When no temperature probe is plugged into our portable pH meter, its socket must be covered against rain and hose spray (IP65, 0 to 40 °C). Wet fingers must be able to open the cover at 3 to 15 N, and it must never come off the meter. Opened, it folds back about 150°, clear of the plug.

Take the socket's axis and the case's flat top as datum. The socket has a flange 13 mm across and 3.5 mm high, then a 9.6 mm barrel. A rim 10.6 mm across starts 8.5 mm up, and the barrel ends at 9.5 mm.

Sockets 22 mm to either side have covers of their own, so stay within 22 mm of width. A 14 mm plug may be fitted next door, with fingers turning it.

The case's back face is 14.4 mm behind the axis. Its wall is 2.5 mm thick, with a 2.6 mm hole 7 mm below the top that must also be kept watertight. Quantity: 20,000 a year.

Sealing, snapping shut and staying attached all suit an elastic part, so cover and strap are one compression moulding in silicone. Its undercuts are small enough to strip from the mould.

The 12.4 mm bore stretches over the 13 mm flange and seals there. Higher up, two lugs snap under the socket's rim. Their undersides slope, so they ride over it when the cover is pressed on.

The base is 21.6 mm wide, inside the 22 mm allowed. Above it rises a fluted cap, 17.3 mm across and 14.8 mm high, for wet fingers to grip. A 14 mm plug next door keeps 22 − 7 − 8.65 = 6.35 mm from the cap.

A 1.2 mm strap runs over the case's edge and down its back. Its 3.2 mm stud plugs the 2.6 mm hole, squeezed 19%, and a 4.2 mm barb holds it behind the wall. A bare tip, tapered to 1.8 mm, meets the hole's edge after 0.7 mm and stops 1.8 mm short of the wall's inner face, where nothing can grip it. So the barb runs out into a tail 2.4 mm thick and 8 mm long. This slips through the hole and stands 8 + 0.2 − 2.5 = 5.7 mm out of the wall inside before the barb meets the hole's edge. By it the barb is pulled through from inside, slanting down past the socket's neck, and the tail is then cut off. The strap's edges lean 5° so that the mould can shut against them.

The opening force is not calculated and needs a test.

The model, in build123d:

```python
"""Temperature cover."""

from build123d import *

DEPTH = 35
WALL, DRAFT = 2.5, 1
SOCKET_Y, SOCKET_PITCH = 20.6, 22
SOCKET_X = (SOCKET_PITCH, 0, -SOCKET_PITCH)  # pH, temperature, charging
FLANGE_D = 13
FLANGE_H = 3.5
BARREL_D = 9.6
COVER_END, COVER_D, COVER_H, COVER_R, SEAM = 32, 20, 8.4, 8.5, 0.4
CAP_D, CAP_H, FLUTES = 17.3, 14.8, 8
COVER_GRIP = 0.3
COVER_ROOF = 1.6
HIGH_CATCH = 8.5
TETHER_W, TETHER_T, TETHER_R, TETHER_HIGH, TETHER_Y = 8, 1.2, 3.6, 6.4, DEPTH - SOCKET_Y  # a strap runs from each cover down the case's back
ANCHOR_D, ANCHOR_LOW = 2.6, 7  # the hole that the strap's barbed stud is pulled through and plugs, squeezed 19%
PULL_D, PULL_L = 2.4, 8  # the tail by which the stud is pulled through from inside; it is then cut off
TETHER_LOW, TETHER_LEAN = -ANCHOR_LOW - TETHER_W / 2, 5
UP = (Align.CENTER, Align.CENTER, Align.MIN)


def facing(y):
    """A sketch plane at depth y that looks to the front."""
    return Plane.XZ.offset(-y)


def backing(y):
    """A sketch plane at depth y that looks to the back."""
    return Plane(origin=(0, y, 0), x_dir=(-1, 0, 0), z_dir=(0, 1, 0))


def front(y, x=0, z=0):
    return facing(y).location * Pos(x, z)


def turned(profile):
    """A half section (r, z) turned about z."""
    with BuildPart() as part:
        with BuildSketch(Plane.XZ):
            Polygon(*profile, align=None)
        revolve(axis=Axis.Z)
    return part.part


def fluted_cap():
    with BuildPart() as cap:
        Cone(CAP_D / 2, CAP_D / 2 - 0.15, CAP_H, align=UP)
        fillet(cap.edges().sort_by(Axis.Z)[-1], 1.2)
        with PolarLocations(CAP_D / 2 + 3, FLUTES, 180 / FLUTES):
            add(turned([(0, 2), (2.9, 2), (3.3, 3.5), (3.5, CAP_H + 1), (0, CAP_H + 1)]), mode=Mode.SUBTRACT)
    return cap.part


def tether_profile():
    """A cover's strap as seen from behind: it narrows toward its bend."""
    with BuildPart() as profile:
        with BuildSketch(backing(0)) as view:
            with Locations((0, TETHER_LOW)):
                Trapezoid(TETHER_W, COVER_H - TETHER_LOW, 90 - TETHER_LEAN, align=(Align.CENTER, Align.MIN))
            fillet(view.vertices().group_by(Axis.Y)[0], 3)
        extrude(amount=DEPTH)
    return profile.part


def tether():
    """The strap on which a cover folds back, with its barbed stud."""
    shank, root, under = ANCHOR_D / 2 + 0.3, COVER_D / 2 - 1, TETHER_HIGH - TETHER_T
    with BuildPart() as strap:
        with BuildSketch(Plane.YZ):
            with BuildLine():
                FilletPolyline((root, TETHER_HIGH), (TETHER_Y + TETHER_T, TETHER_HIGH), (TETHER_Y + TETHER_T, TETHER_LOW), (TETHER_Y, TETHER_LOW), (TETHER_Y, under), (root, under),
                               radius=[0, TETHER_R, 0, 0, TETHER_R - TETHER_T, 0], close=True)
            make_face()
        extrude(amount=TETHER_W / 2, both=True)
        add(tether_profile(), mode=Mode.INTERSECT)
        with Locations(front(TETHER_Y, 0, -ANCHOR_LOW)):
            add(turned([(0, 0), (shank, 0), (shank, WALL), (shank + 0.5, WALL), (PULL_D / 2, WALL + 2), (PULL_D / 2, WALL + 2 + PULL_L), (0, WALL + 2 + PULL_L)]))
    return strap.part


def cover_bore(catch, depth):
    """It seals on a socket's flange; two lugs snap under the barrel's rim."""
    r, lug = FLANGE_D / 2 - COVER_GRIP, BARREL_D / 2 - 0.1
    with BuildPart() as bore:
        add(turned([(0, 0), (r + 0.5, 0), (r, 0.5), (r, depth), (0, depth)]))
        with BuildSketch(Plane.XZ):
            Polygon((r + 0.1, catch), (lug, catch - 0.2), (lug, catch - 0.8), (r + 0.1, FLANGE_H), align=None)
            mirror(about=Plane.YZ)
        extrude(amount=r, both=True, mode=Mode.SUBTRACT)
    return bore.part


x = SOCKET_X[1]
catch = HIGH_CATCH
capped = True

with BuildPart() as section:
    with BuildSketch(Pos(-x, 0)):
        RectangleRounded(2 * COVER_END, COVER_D, COVER_R)
    extrude(amount=COVER_H, taper=DRAFT)
    fillet(section.faces().sort_by(Axis.Z)[-1].edges(), 1)
    Box(SOCKET_PITCH - SEAM, 2 * COVER_D, 3 * COVER_H, mode=Mode.INTERSECT)
    if capped:
        add(Pos(0, 0, COVER_H) * fluted_cap())
    add(tether())
    add(cover_bore(catch, COVER_H + capped * CAP_H - COVER_ROOF), mode=Mode.SUBTRACT)

result = section.part
```
